A wheeled counter stands on a welded box frame. This member runs along the frame, twice at the bottom and twice at the top; one part must serve all four places.

- Datum: its middle, with x along it. Its ends lie flush with the end members' outer faces, at x = ±845 mm.
- At the bottom, 40 mm square cross members butt against its inner side at x = ±100, ±500, ±635 and ±825; at the top, at -825, -635, -325, -85, 210, 635 and 825.
- Posts 40 mm square meet it at x = 0 and ±825.
- Worst load, at the bottom: held at x = ±635, it takes 1000 N at the middle post and 300 N from each cross member at ±100 and ±500.
- Thin sheet is welded to its outer side.
- Indoors, with damp and spills.
- 800 a year.

The posts and cross members are 40 mm square, so a 40 x 40 mm tube gives every joint a full face to weld to. What remains to choose is the wall.

With hinged supports 1270 mm apart, the middle load gives 318 N m and the two pairs of cross members add 160 and 41 N m. A 2 mm wall has a section modulus of about 3540 mm³, so the stress is 518,000 / 3540 = 146 MPa. S235 yields at 235 MPa. The wall is also thick enough for ordinary MIG welding.

The tube is sawn square to 1690 mm and has no holes. That lets the same piece go in at top and bottom, although the cross members sit at different places; the welding jig sets those. Powder coating follows once the frame is welded, so the joints are covered too.

The model, in FreeCAD:

```python
"""Long rail."""

import FreeCAD as App
import Part
from FreeCAD import Vector

CABINET_X = 880
STANDOFF = 35  # from the frame to the outside of the skin
TUBE, TUBE_WALL, TUBE_R = 40, 2, 3
FRAME_X = CABINET_X - STANDOFF


def rounded_bar(length, y, z, r):
    """A bar along X, centred on the origin, with its long edges rounded."""
    bar = Part.makeBox(length, 2 * y, 2 * z, Vector(-length / 2, -y, -z))
    long_edges = [e for e in bar.Edges if e.BoundBox.XLength > length / 2]
    return bar.makeFillet(r, long_edges)


length = 2 * FRAME_X
high = TUBE

y, z = TUBE / 2, high / 2
outside = rounded_bar(length, y, z, TUBE_R)
inside = rounded_bar(length, y - TUBE_WALL, z - TUBE_WALL, TUBE_R - TUBE_WALL)
tube = outside.cut(inside)

result = tube
Part.show(result)
```
